Where a piston rod of 64.88 mm, measured over its chrome, leaves its air cylinder, this part guides it and seals it. It sits in an iron housing with an 80 mm hole, 32 mm long, which opens on the cylinder side into a recess 96 mm across and 6 mm deep; the piston's flat face stops 1 mm from that recess's rim. The rod slides 80 mm at 50 mm/s and carries about 35 kg of moving parts, with 1 bar on the cylinder side and open air on the other, outdoors from -20 to 50 °C, and 60 a year are needed.

Guiding a chromed rod under a light side load, with little grease, suits phosphor bronze, turned from cored bar so that little is wasted in the bore. The outside is 80.06 mm, a press fit in the housing. Pressing closes the bore by about 0.05 mm, so I turn it to 65.00 mm, which leaves about 0.07 mm of play on the rod.

A collar 94 mm across and 6 mm thick fills the recess to its rim and no more, so the piston never touches it. It lies on the cylinder side, where air pressure pushes the gland into its seat.

The seal is a 5 mm O-ring in a groove 5.9 mm wide and 73.4 mm across, which squeezes it by about 15 %. The groove sits toward the cylinder and leaves some 20 mm of plain bearing behind it. Both mouths are chamfered to lead the rod in. The rod's own tapered end keeps it from cutting the seal: it starts at about 62.9 mm, and the seal in its groove is open to about 63.4 mm.

The part in FreeCAD (millimetres):

```python
"""Rod gland."""

import FreeCAD as App
import Part
from FreeCAD import Vector

GLAND_D, GLAND_L, GLAND_COLLAR_D, GLAND_COLLAR_T, GLAND_PRESS = 80, 38, 94, 6, 0.06
ROD_D = 65
PLUS_Z = Vector(0, 0, 1)


def bore(shape, start, along, d, length):
    return shape.cut(Part.makeCylinder(d / 2, length, start, along))


def turned(profile):
    """Revolves a closed outline of (radius, z) about Z."""
    points = [Vector(r, 0, z) for r, z in profile]
    face = Part.Face(Part.makePolygon(points + points[:1]))
    return face.revolve(Vector(0, 0, 0), PLUS_Z, 360)


GLAND_GROOVE = (ROD_D / 2 + 4.2, GLAND_L - 17, GLAND_L - 11.1)  # root radius, from, to
GLAND_OUTSIDE = [(GLAND_D / 2 - 0.6, 0), ((GLAND_D + GLAND_PRESS) / 2, 1.5), ((GLAND_D + GLAND_PRESS) / 2, GLAND_L - GLAND_COLLAR_T), (GLAND_COLLAR_D / 2, GLAND_L - GLAND_COLLAR_T),
                 (GLAND_COLLAR_D / 2, GLAND_L - 0.5), (GLAND_COLLAR_D / 2 - 0.5, GLAND_L)]
GLAND_INSIDE = [(ROD_D / 2 + 0.8, 0), (ROD_D / 2, 1.5), (ROD_D / 2, GLAND_L - 1), (ROD_D / 2 + 0.5, GLAND_L)]


def make_rod_gland():
    part = turned(GLAND_OUTSIDE + GLAND_INSIDE[::-1])
    return bore(part, Vector(0, 0, GLAND_GROOVE[1]), PLUS_Z, 2 * GLAND_GROOVE[0], GLAND_GROOVE[2] - GLAND_GROOVE[1])


result = make_rod_gland()
Part.show(result)
```
